A vacuum chamber's lid swings on one pin. The fixed hinge block is 54 mm wide, with an 8 mm bore through both cheeks and a slot 33.2 mm wide between them; the lid's arm, 30 mm wide, sits centred in the slot. When the lid is clamped the arm pulls across the pin with 2.3 kN. The lid is opened by hand several times a day and runs at up to 150 °C. The pin must not wander out, but must come out for service without damage. Thirty a year.

Bending decides the material. With supports at the middle of the cheeks, 43.6 mm apart, and the load spread over 30 mm, the moment is 1150 N x (21.8 − 7.5) mm = 16 N·m. On a 7.95 mm pin that gives about 330 MPa. Annealed 304 yields near 205 MPa and would bend; aged 17-4PH yields above 700 MPa and also resists rust.

The pin is turned from bar that is already aged, so no heat treatment distorts it. Its 7.95 mm diameter leaves 0.05 mm of play in the bores.

It is 60 mm long, 3 mm beyond each cheek. There a groove 0.8 mm wide with a 6 mm root, starting 0.1 mm clear of the block, takes a spring clip. Clips at both ends let the pin be drawn out either way. Chamfers of 0.4 mm help it into the bores.

CAD program (FreeCAD, mm):

```python
"""Hinge pin."""

import FreeCAD as App
import Part
from FreeCAD import Vector

SIDES = (-1, 1)
RUNNING_PLAY = 0.05
PIN_D = 8
CLIP_ROOT = 6
CLIP_GAP = 0.1
CLIP_GROOVE = 0.8
PIN_END = 3
HINGE_W = 54


def ring(outer, inner, zs):
    base = Vector(0, 0, min(zs))
    height = max(zs) - min(zs)
    return Part.makeCylinder(outer / 2, height, base).cut(Part.makeCylinder(inner / 2, height, base))


def clip_grooves(grip):
    return [(side * (grip / 2 + CLIP_GAP), side * (grip / 2 + CLIP_GAP + CLIP_GROOVE)) for side in SIDES]


grip = HINGE_W
length = grip + 2 * PIN_END

part = Part.makeCylinder((PIN_D - RUNNING_PLAY) / 2, length, Vector(0, 0, -length / 2))
part = part.makeChamfer(0.4, [e for e in part.Edges if isinstance(e.Curve, Part.Circle)])
for span in clip_grooves(grip):
    part = part.cut(ring(PIN_D, CLIP_ROOT, span))

result = part
Part.show(result)
```
